The press stands on four feet that reach out beyond its uprights. Each foot needs a web on its inner side. Measure heights from the floor, and reach from the upright's outer face.

- **Sole plate:** its top lies at 80 mm, and it reaches 230 mm out.
- **Cap plate:** 375 x 140 x 30 mm, with its top at 575 mm. It butts against the side of your web.
- **Side plate:** the foot's other web, 375 mm away. Its edge slopes from 230 mm out at the sole to 140 mm out at the cap. Its 45 mm hole, 90 mm out and 190 mm up, must continue through your web.

All these plates are S355. The press weighs about 25 t. On an uneven floor two diagonal feet may carry it all, which puts 61 kN on each web, up to 215 mm out. We build 24 presses a year, so 96 webs.

The web has to tie sole, cap and upright together and carry 61 kN at up to 215 mm reach. I cut it from 30 mm S355 plate, which welds to its S355 neighbours. Plasma cutting gives the whole outline and the hole without tooling, which suits 96 a year. Its edges are welded or left free, so nothing is machined.

The web fills the full 495 mm between sole and cap level. At the upright the moment is 61 kN x 215 mm = 13 kN m. On a section of 30 x 495 mm that makes about 11 N/mm², so the foot stays stiff.

The outer edge repeats the side plate's slope, from 230 mm at the sole to 140 mm at the top. Both webs then support the sole to its end, and the cap is held along its full 140 mm depth. The 45 mm hole lies in line with the side plate's.

CAD program (FreeCAD, mm):

```python
"""Foot gusset."""

import FreeCAD as App
import Part
from FreeCAD import Vector

FOOT_T = 30
SOLE_Z = (30, 80)
FOOT_TOP, FOOT_TOE, FOOT_NOSE = 575, 230, 140  # height, reach at the sole, reach at the top
FOOT_HOLE_D, FOOT_HOLE_OUT, FOOT_HOLE_Z = 45, 90, 190

corners = [(0, SOLE_Z[1]), (0, FOOT_TOP), (-FOOT_NOSE, FOOT_TOP), (-FOOT_TOE, SOLE_Z[1])]
points = [Vector(-FOOT_T / 2, y, z) for y, z in corners]
profile = Part.Face(Part.makePolygon(points + points[:1]))
gusset = profile.extrude(Vector(FOOT_T, 0, 0))

hole = Part.makeCylinder(
    FOOT_HOLE_D / 2, 2 * FOOT_T, Vector(-FOOT_T, -FOOT_HOLE_OUT, FOOT_HOLE_Z), Vector(1, 0, 0)
)
gusset = gusset.cut(hole)

result = gusset
Part.show(result)
```
